Please design the wall that joins the two plates of a grapple's rotating head and shelters the hoses inside. Heights are from the lower plate's top face, angles anticlockwise from the motor as seen from above.

The upper plate's underside is at 127 mm. Its screws stand on a radius of 192 mm, with 24 mm washers underneath. The motor's valve, 88 mm wide, pokes through the wall at 0 degrees. Two hose ends with 24 mm nuts pass at -56 and -34 degrees, 69.5 mm up. Two M20 bulkhead fittings sit at 108 and 124 degrees, 103 mm up, and an M10 x 1 grease nipple at -45.5 degrees, 73 mm up. Hoses inside bend to a 45 mm radius, so they want all the room they can get.

The wall carries 20.8 kNm of bending at its foot, rising to 24.0 kNm at its top, and 3.0 kNm of torsion, outdoors. 300 a year.

Hose room asks for the largest drum that the screws allow. An outside radius of 175 stays 5 clear of the washers, whose inner edge is at 180.

It is a strip of S355, 7.94 thick and 127 high, cut flat with its holes and then rolled; that needs no die. As a closed ring it would see 24.0 kNm / (π x 171² x 7.94) = 33 MPa at its top. The opening raises that to about 45. Level with the hose holes the bending is 22.5 kNm and the modulus that is left about 405,000 mm³, which gives 56 MPa, so there is six times in hand to yield. Even a threefold peak at a hole's edge, 168 MPa, stays under half of yield. The torsion adds only some 3 MPa of shear, because the plates welded to both edges keep the open ring from warping.

The strip stops 19 degrees short of the motor on each side. The gap is about 109 wide at the inner face, so the valve has some 10 free on either side.

The hose holes are 30, because a 24 mm nut measures 27.7 over its corners and has to pass. The bulkhead holes are 20.5 for M20. Rolling narrows them to 20.0 at the inner face, as the model has them, and that leaves an M20 thread no play. They must be drilled out to 20.5 again afterwards. The nipple's hole is tapped after rolling, so its thread stays true.

The model, in CadQuery:

```python
"""Drum."""

from math import cos, radians, sin, tan
import cadquery as cq

T8 = 7.94
T10 = 9.53
BASE_Z = 221
DRUM_R, DRUM_GAP, FLANGE_Z = 175, 19, 348
JAW_PORTS = (-56, -34)
ELBOW_DROP = 41
SLEW_PORTS, SLEW_PORT_Z = (108, 124), 324  # on the drum's far side
BULKHEAD_HOLE, HOSE_HOLE = 20.5, 30
DRUM_NIPPLE, DRUM_NIPPLE_Z = -45.5, 294
NUT_REACH = 10
BULKHEAD_SHANK = 36


def polar(r, angle):
    return r * cos(radians(angle)), r * sin(radians(angle))


def radial(angle, r, z=0):
    """A plane at radius r that looks outward, its x level."""
    return cq.Plane(origin=(*polar(r, angle), z), xDir=(*polar(1, angle + 90), 0), normal=(*polar(1, angle), 0))


def rolled_hole(outer_r, t, d, angle, z=0):
    """A round hole as it stands after rolling: narrower inside, wider outside."""
    mid = outer_r - t / 2
    spread = tan(d / 2 / mid)
    return (
        cq.Workplane(radial(angle, mid - t, z))
        .ellipse((mid - t) * spread, d / 2)
        .workplane(offset=2 * t)
        .ellipse((mid + t) * spread, d / 2)
        .loft()
    )


ELBOW_Z = FLANGE_Z + T10 - BULKHEAD_SHANK + NUT_REACH - ELBOW_DROP
DRUM_HOLES = [(a, ELBOW_Z - BASE_Z, HOSE_HOLE) for a in JAW_PORTS] + [(a, SLEW_PORT_Z - BASE_Z, BULKHEAD_HOLE) for a in SLEW_PORTS]

part = (
    cq.Workplane("XY")
    .moveTo(*polar(DRUM_R - T8, DRUM_GAP))
    .threePointArc((T8 - DRUM_R, 0), polar(DRUM_R - T8, -DRUM_GAP))
    .lineTo(*polar(DRUM_R, -DRUM_GAP))
    .threePointArc((-DRUM_R, 0), polar(DRUM_R, DRUM_GAP))
    .close()
    .extrude(FLANGE_Z - BASE_Z)
)
for angle, z, d in DRUM_HOLES:
    part = part.cut(rolled_hole(DRUM_R, T8, d, angle, z))

nipple_hole = (
    cq.Workplane(radial(DRUM_NIPPLE, DRUM_R, DRUM_NIPPLE_Z - BASE_Z))
    .circle(10 / 2)
    .extrude(2 * T8, both=True)
)

result = part.cut(nipple_hole)
```
